- Closes the rod end of a hydraulic counterbalance cylinder, and guides and seals its rod.
- Datum: the cylinder's end face. Mouth 63 mm in diameter; six M10 threads on a 102 mm circle; the hub round them is 124 mm across.
- Two 8 mm oil ports open into the mouth, centred 19 mm below the face, and must stay free.
- Rod: 32 mm, chromed, stroke about 260 mm.
- Stock seals to house: rod seal 32 × 42 × 7, two guide rings 32 × 35 × 6.3, wiper with a 40 mm seat, O-ring 57.6 × 3 with a 1.4 mm back-up ring.
- A rubber bellows with a 58 mm cuff pushes on from outside.
- Oil at up to 300 bar, 0 to 55 °C.
- 1,000 a year.

Pressure acts between the 63 mm mouth and the 32 mm rod: 2,313 mm² × 30 MPa = 69 kN, or 11.6 kN for each M10 screw. The screws pull on a flange 120 mm across and 14 mm thick.

The spigot is 13 mm long. It ends 2 mm short of the oil ports, and still has room for the O-ring and its back-up ring. From the oil outwards, the bore holds a guide ring, the rod seal, the second guide ring and the wiper. The guides' centres are 20.5 mm apart with the seal between them, so the rod cannot tilt hard against the seal. The bore itself is 32.4 mm, and the rod touches only rings and seals.

A 60 mm nose outside the flange stretches the bellows' cuff. Ductile iron from continuously cast bar turns cleanly and is free of casting pores. Spigot, bore and the guide and seal grooves are cut in one chucking, so they run true to each other.

The part in CadQuery (millimetres):

```python
"""Balancer gland."""

import cadquery as cq

CLEAR = {3: 3.4, 4: 4.5, 5: 5.5, 6: 6.6, 8: 9, 10: 11, 12: 13.5, 16: 17.5, 20: 22, 24: 26}
BORE_D = 60
MOUTH_D = 63
ROD_D = 32
MANIFOLD = (124, 272, 56)
GLAND_T = 25
GLAND_SPIGOT = 13
GLAND_BOLTS = (102, 6, 10, 30)  # circle, count, m, start
SLIDING = 0.4
U_CUP = (5, 7)
GUIDE_RING = (1.5, 6.3)

GLAND_D = MANIFOLD[0] - 4
GLAND_OUTSIDE = [(MOUTH_D - 2, -GLAND_SPIGOT), (MOUTH_D - 0.1, 1.5 - GLAND_SPIGOT), (MOUTH_D - 0.1, 0), (GLAND_D - 1, 0), (GLAND_D, 0.5), (GLAND_D, GLAND_T - 11.5), (GLAND_D - 1, GLAND_T - 11),
                 (BORE_D, GLAND_T - 11), (BORE_D, GLAND_T - 1), (BORE_D - 2, GLAND_T)]
# grooves: d, z0, z1
GLAND_GROOVE, ROD_SEAL_GROOVE, WIPER_GROOVE = (MOUTH_D - 4.8, -10.4, -5), (ROD_D + 2 * U_CUP[0], -0.5, U_CUP[1]), (ROD_D + 8, 18.5, 22.5)
ROD_GUIDE_GROOVES = [(ROD_D + 2 * GUIDE_RING[0], z, z + GUIDE_RING[1]) for z in (-10.5, 10)]
GLAND_INSIDE = [(ROD_D + 2, -GLAND_SPIGOT), (ROD_D + SLIDING, 1 - GLAND_SPIGOT), (ROD_D + SLIDING, WIPER_GROOVE[1]), (ROD_D + 3.5, WIPER_GROOVE[1]), (ROD_D + 3.5, GLAND_T)]

# closed profile of (diameter, height), revolved about Z
gland = (
    cq.Workplane("XZ")
    .polyline([(d / 2, z) for d, z in GLAND_OUTSIDE + GLAND_INSIDE[::-1]])
    .close()
    .revolve(360, (0, 0), (0, 1))
)

# outer seal groove
d, z0, z1 = GLAND_GROOVE
gland = gland.cut(
    cq.Workplane("XY", origin=(0, 0, z0))
    .circle((MOUTH_D + 1) / 2)
    .circle(d / 2)
    .extrude(z1 - z0)
)

# rod seal, wiper and guide ring grooves
for d, z0, z1 in (ROD_SEAL_GROOVE, WIPER_GROOVE, *ROD_GUIDE_GROOVES):
    gland = gland.cut(cq.Workplane("XY", origin=(0, 0, z0)).circle(d / 2).extrude(z1 - z0))

# screws
circle, count, m, start = GLAND_BOLTS
gland = gland.cut(
    cq.Workplane("XY", origin=(0, 0, GLAND_T - 11))
    .polarArray(circle / 2, start, 360, count)
    .circle(CLEAR[m] / 2)
    .extrude(-(GLAND_T - 10))
)

result = gland
```
